- Purpose: carries the left nose pad of a pair of glasses on the rim, and lets an optician move the pad for good with pliers.
- Datum: a point on the back edge of the steel rim, on its nose side. The edge is 1 mm wide. Going up, it leans 16° toward the nose and 7° forward, and it is nearly straight over 4 mm.
- The pad's holder has a round socket, 1.15 mm in diameter and 1.5 mm deep, open at the top. Its mouth is 4.5 mm behind the datum, 3.9 mm above it and 0.3 mm nearer the nose. The socket's axis leans 23° toward the nose going up.
- Both ends are fixed for good.
- In wear it carries half of 24 g, at most 10 mm from the rim.
- Skin and sweat; bright finish.
- 20,000 a year.

Wear hardly loads this arm: 0.12 N x 10 mm is 1.2 N·mm, or about 11 MPa. Being easy to set matters more, so it is soft nickel silver wire, rolled to 1.0 x 0.8 mm. It takes a new shape at an estimated 30 to 50 N·mm, well within reach of pliers.

The socket opens upward while the rim is in front, which calls for a goose neck. The wire runs up the rim, leans back 18°, crosses over and comes down into the socket. Three bends do this, each with a 0.8 mm inner radius, one wire thickness, which CNC bending makes without cracking the wire.

The foot lies straight along the rim for nearly 4 mm, as wide as the rim's edge, to give the braze length. The other end fills the socket's full 1.5 mm depth. With edges rounded 0.25 mm it measures 1.08 mm across, leaving a thin gap for filler. Chrome plating covers the nickel silver against sweat.

The model, in OpenSCAD:

```openscad
// Left pad arm. The origin is the middle of the wire's foot, 0.4 mm behind the brief's datum; x points away from the nose, y back, z up.

$fn = 96;

LENS_CENTRE = [35.8, 0, -10.5];
TILT = 7;  // pantoscopic tilt
WRAP = 3;  // face form
BASE_R = 150;  // base curve of rims and lenses
RIM_POINTS = [[26.4, 9.5], [21.8, 18.4], [14, 22.5], [-12.5, 21.6], [-19, 18.6], [-26.8, 3.8],
              [-22.7, -11.4], [-14.2, -20.3], [-6.4, -23.5], [18.9, -16.7], [22.7, -11.6]];
ARM_AT = 79;
RIM_T = 1;
RIM_DEPTH = 2.3;
BOX_CENTRE = [11.7, 7, -13.3];
PAD_SLOPE = 23;
BOSS_TOP = 3;
SOCKET_DEPTH = 1.5;
ARM_W = 1;
ARM_EDGE = 0.25;
ARM_RISE = 5.3;
// rolled wire, whose foot lies flat along the rim
ARM_T = 0.8;
ARM_R = 1.2;
ARM_FOOT = 4;
ARM_LEAN = 18;

function unit(v) = v / norm(v);

// v turned by an angle about the unit vector axis
function turned(v, axis, angle) =
    v * cos(angle) + cross(axis, v) * sin(angle) + axis * (axis * v) * (1 - cos(angle));


// The closed line of the rim's outer face, on the base curve: a chain of tangent arcs.
points = [for (p = RIM_POINTS) [p[0], BASE_R - sqrt(BASE_R * BASE_R - p * p), p[1]]];

function rim_chord(i) = points[(i + 1) % len(points)] - points[i];

// The heading at the end of an arc that starts with the given heading
function arc_end(heading, chord) = 2 * (heading * unit(chord)) * unit(chord) - heading;

function chain_end(heading, i = 0) =
    i == len(points) ? heading : chain_end(arc_end(heading, rim_chord(i)), i + 1);

upward = unit(cross([1, 0, 0], [0, BASE_R, 0] - points[0]));
rim_heading = unit(upward + chain_end(upward));  // its two ends meet without a kink

// The point and the heading of the rim, that far from the start of its path
function rim_section(distance, heading = rim_heading, i = 0) =
    let (chord = rim_chord(i),
         half = acos(heading * unit(chord)),
         radius = norm(chord) / (2 * sin(half)),
         length = radius * 2 * half * PI / 180)
    distance > length
        ? rim_section(distance - length, arc_end(heading, chord), i + 1)
        : let (angle = distance / radius * 180 / PI,
               inward = unit(chord - heading * (heading * chord)))
          [points[i] + radius * (sin(angle) * heading + (1 - cos(angle)) * inward),
           cos(angle) * heading + sin(angle) * inward];


function lens_turn(v) = turned(turned(v, [0, 0, 1], WRAP), [1, 0, 0], TILT);

// The seat of the arm: x points into the lens, y to the face, z back along the wire.
rim = rim_section(ARM_AT);
rim_y = unit([0, BASE_R, 0] - rim[0]);
rim_x = cross(rim[1], rim_y);
seat_x = lens_turn(rim_x);
seat_y = lens_turn(rim_y);
seat_z = lens_turn(-rim[1]);
seat_origin = LENS_CENTRE
    + lens_turn(rim[0] + rim_x * RIM_T / 2 + rim_y * (RIM_DEPTH + ARM_T) / 2);

// The goose neck: its foot up along the rim's back, then away from it, over, and down into the box's socket.
box_origin = BOX_CENTRE - seat_origin;
box_z = [-sin(PAD_SLOPE), 0, cos(PAD_SLOPE)];
ankle = seat_z * ARM_FOOT / 2;
up = seat_z + seat_y * tan(ARM_LEAN);
rear = box_origin + box_z * ARM_RISE;
front = ankle + up * (((rear - ankle) * box_z) / (up * box_z));
socket = box_origin + box_z * (BOSS_TOP - SOCKET_DEPTH);
arm_path = [-ankle, ankle, front, rear, socket];

function leg(i) = unit(arm_path[i + 1] - arm_path[i]);

// Stations [position, heading, x direction] round the corner i of the path
function bend(i, x) =
    let (heading = leg(i - 1),
         axis = unit(cross(heading, leg(i))),
         angle = acos(heading * leg(i)),
         start = arm_path[i] - heading * ARM_R * tan(angle / 2),
         centre = start + cross(axis, heading) * ARM_R,
         steps = ceil(angle * $fn / 360))
    [for (j = [0 : steps])
        let (a = angle * j / steps)
        [centre + turned(start - centre, axis, a), turned(heading, axis, a), turned(x, axis, a)]];

// Stations from the corner i to the end of the path
function neck(i, x) =
    i == len(arm_path) - 1
        ? [[arm_path[i], leg(i - 1), x]]
        : let (stations = bend(i, x))
          concat(stations, neck(i + 1, stations[len(stations) - 1][2]));

// The wire's rectangle with rounded corners
section = [
    for (corner = [[1, 1, 0], [-1, 1, 90], [-1, -1, 180], [1, -1, 270]])
        for (a = [0 : 360 / $fn : 90])
            [corner[0] * (ARM_W / 2 - ARM_EDGE) + ARM_EDGE * cos(corner[2] + a),
             corner[1] * (ARM_T / 2 - ARM_EDGE) + ARM_EDGE * sin(corner[2] + a)]
];

module sweep(section, stations) {
    n = len(section);
    last = len(stations) - 1;
    polyhedron(
        points = [
            for (s = stations)
                let (y = cross(s[1], s[2]))
                for (p = section) s[0] + s[2] * p[0] + y * p[1]
        ],
        faces = concat(
            [[for (i = [0 : n - 1]) i]],
            [for (k = [0 : last - 1])
                for (i = [0 : n - 1])
                    let (j = (i + 1) % n)
                    [k * n + j, k * n + i, (k + 1) * n + i, (k + 1) * n + j]],
            [[for (i = [n - 1 : -1 : 0]) last * n + i]]
        ),
        convexity = 4
    );
}

sweep(section, concat([[arm_path[0], leg(0), seat_x]], neck(1, seat_x)));
```
